Design the middle gear of a robot vacuum's drive, which passes power to the wheels and, through its own shaft, to two brush belts. The shaft is 2 mm steel with a knurl, and has a 3.4 mm collar whose lower face is 10.1 mm above the bearing boss in the gearbox floor, our zero.

A nylon pinion drives it: 10 teeth, module 0.5, shifted by +0.35, at 3.8 to 7.6 mm. Above that pinion, from 7.6 to 10.2 mm, is a wheel of 12.8 mm tip radius on the same axis. The gear drives a 40-tooth nylon wheel at 0.4 to 3.6 mm. Both axes are 15 mm away. The reductions are 5:1 in and 2:1 out. Motor stall brings up to 92 mN·m here, and the belts slip at 16 mN·m together. Yearly need: 100,000, greased, indoors.

The ratios and centres ask for 50 teeth in and 20 teeth out. At stall the 20-tooth pinion carries 92/5 = 18 N at its pitch radius. It needs no profile shift with that many teeth; the large wheel takes -0.35 to match its driver.

Acetal is chosen against the two nylon neighbours. The piece is moulded in one, parted between its two sets of teeth.

Only the belts' 16 mN·m passes into the shaft, so a press fit is enough: a 1.94 mm bore over the 2 mm knurl. A slim hub runs up to the collar, which sets the gear's height during pressing. The hub is only 3.8 mm across at its tip because the wheel overhead leaves 2.2 mm from the shaft's centre; about 0.2 mm stays free.

The pinion is 4.2 mm long, overlapping its mate at both ends. The large wheel is 3 mm wide, recessed to a 1.5 mm web.

CAD program (FreeCAD, mm):

```python
"""Second gear, about its own axis. The bearing boss, the brief's zero, is at z = 30.8; the pinion points down."""

import math
import FreeCAD as App
import Part
from FreeCAD import Vector

THIN = 1.5  # inner mouldings
SEAT_DRAFT = 0.6  # ribs, bores and deep walls
GRIP = 0.06  # press fit of a moulding on a knurl or a trapped pin, on the diameter
LEAD = 0.3  # lead-in chamfer
PIN_D = 2
MODULE, BACKLASH, SHIFT = 0.5, 0.1, 0.35
WHEEL_Z = 50
SECOND_PINION_Z = 20
CASE_Z = 29
CASE_FLOOR = CASE_Z + THIN
SECOND_LEVEL = (35, 38)
SECOND_TOP = 40.9


def polar(r, angle, z=0):
    return Vector(r * math.cos(math.radians(angle)), r * math.sin(math.radians(angle)), z)


def lean(height, draft=SEAT_DRAFT):
    return height * math.tan(math.radians(draft))


def post(d, tip, foot, draft=SEAT_DRAFT):
    """A boss of diameter d at its tip, which widens to its foot."""
    h = tip - foot
    return Part.makeCone(d / 2 + lean(h, draft), d / 2, h, Vector(0, 0, foot))


def bore(d, mouth, end, lead=LEAD):
    """A plain hole with a lead-in at its mouth."""
    hole = Part.makeCylinder(d / 2, mouth - lead - end, Vector(0, 0, end))
    return hole.fuse(Part.makeCone(d / 2, d / 2 + lead, lead, Vector(0, 0, mouth - lead)))


def tooth_half_angle(teeth, shift, r):
    pitch_r = MODULE * teeth / 2
    alpha = math.radians(20)
    flank = math.acos(min(pitch_r * math.cos(alpha) / r, 1))
    half = (MODULE * (math.pi / 2 + 2 * shift * math.tan(alpha)) - BACKLASH / 2) / (2 * pitch_r)
    return math.degrees(half + math.tan(alpha) - alpha - math.tan(flank) + flank)


def toothed(teeth, flank, z):
    """A wheel's outline with a tooth on +x. flank: (radius, half angle) at the root, where the involute starts, its middle and the tip."""
    edges = []
    for k in range(teeth):
        rise, fall = ([polar(r, k * 360 / teeth + s * half, z) for r, half in flank] for s in (-1, 1))
        following = polar(flank[0][0], (k + 1) * 360 / teeth - flank[0][1], z)
        if len(flank) > 3:
            edges.append(Part.makeLine(rise[0], rise[1]))
        edges.append(Part.Arc(*rise[-3:]).toShape())
        edges.append(Part.makeLine(rise[-1], fall[-1]))
        edges.append(Part.Arc(fall[-1], fall[-2], fall[-3]).toShape())
        if len(flank) > 3:
            edges.append(Part.makeLine(fall[1], fall[0]))
        edges.append(Part.makeLine(fall[0], following))
    return Part.Face(Part.Wire(edges))


def spur(teeth, level, shift=0):
    """An involute spur gear with a 20 degree pressure angle."""
    pitch_r = MODULE * teeth / 2
    root, tip = pitch_r + MODULE * (shift - 1.25), pitch_r + MODULE * (shift + (0.9 if shift > 0 else 1))
    start = max(root, pitch_r * math.cos(math.radians(20)))
    radii = ([root] if start > root + 0.05 else []) + [start, (start + tip) / 2, tip]
    outline = toothed(teeth, [(r, tooth_half_angle(teeth, shift, r)) for r in radii], level[0])
    return outline.extrude(Vector(0, 0, level[1] - level[0]))


def ring(inner, outer, z0, z1):
    base = Vector(0, 0, z0)
    return Part.makeCylinder(outer / 2, z1 - z0, base).cut(Part.makeCylinder(inner / 2, z1 - z0, base))


low, high = CASE_FLOOR + LEAD, SECOND_TOP
gear = spur(WHEEL_Z, SECOND_LEVEL, -SHIFT).fuse(spur(SECOND_PINION_Z, (low, SECOND_LEVEL[0])))
gear = gear.cut(ring(5, 20.5, SECOND_LEVEL[0] + 1.5, SECOND_LEVEL[1]))
gear = gear.fuse(post(3.8, high, SECOND_LEVEL[1]))
gear = gear.cut(bore(PIN_D - GRIP, high, low, 0.2))

result = gear.removeSplitter()
Part.show(result)
```
